Please design the long member of a ward cart's chassis frame. Take x along the cart from the frame's middle.

Two end members, 25 mm wide and high, meet it at right angles with their axes at x = ±290 mm. Tops and undersides must be flush, and no open end may collect disinfectant. Two uprights, 25 mm square, stand on its top at x = -255 and 175. A cross member butts on its inner face at x = 0, and a battery guide lies on top near x = -125. A drive plate is welded flat to its outer face from x = 175 to 285, and supports it there; the rear end member supports the other end.

With bumps counted double, the rear upright presses with 800 N and the front one with 500 N. The frame is welded and sits in a damp, wiped-down base. We need 40 a year.

The rear upright stands only 35 mm from its support, so bending is mild. Over the 465 mm span, 800 x 35 x 430 / 465 gives 26 N m. A 25 x 25 x 1.5 mm tube has a section modulus of about 970 mm³, which makes 27 MPa. Stainless 304 yields at about 200 MPa and suits the wet cleaning.

The 25 mm outside makes the rail flush with the end members and as wide as the uprights. Its top is flat over only 19 mm, so the weld must fill the gap between each upright's side walls and the rail's rounded edges. The flat outer side takes the drive plate without packing.

I saw both ends at 45 degrees. A mitre closes both tubes at each corner with one weld and needs no end caps. The rail is 580 mm long on its axis and 605 mm on its outer side. It has no holes, since everything is welded on. Sawn stock tube needs no tooling.

CAD program (build123d, mm):

```python
"""Side rail. The cart's x runs along Z here, from the rail's middle, and +Y is the outer, long side."""

from build123d import *

SIDES = (-1, 1)  # the rail's two ends
TUBE, TUBE_WALL = 25, 1.5
FRAME_X = 290


def box_tube(width, height, wall, length):
    with BuildPart() as tube:
        with BuildSketch():
            RectangleRounded(width, height, 2 * wall)
            RectangleRounded(width - 2 * wall, height - 2 * wall, wall, mode=Mode.SUBTRACT)
        extrude(amount=length)
    return tube.part


length = 2 * FRAME_X

with BuildPart() as rail:
    with Locations((0, 0, -length / 2 - TUBE)):
        add(box_tube(TUBE, TUBE, TUBE_WALL, length + 2 * TUBE))
    for s in SIDES:
        split(bisect_by=Plane((0, 0, s * length / 2), z_dir=(0, 1, -s)))

result = rail.part
```
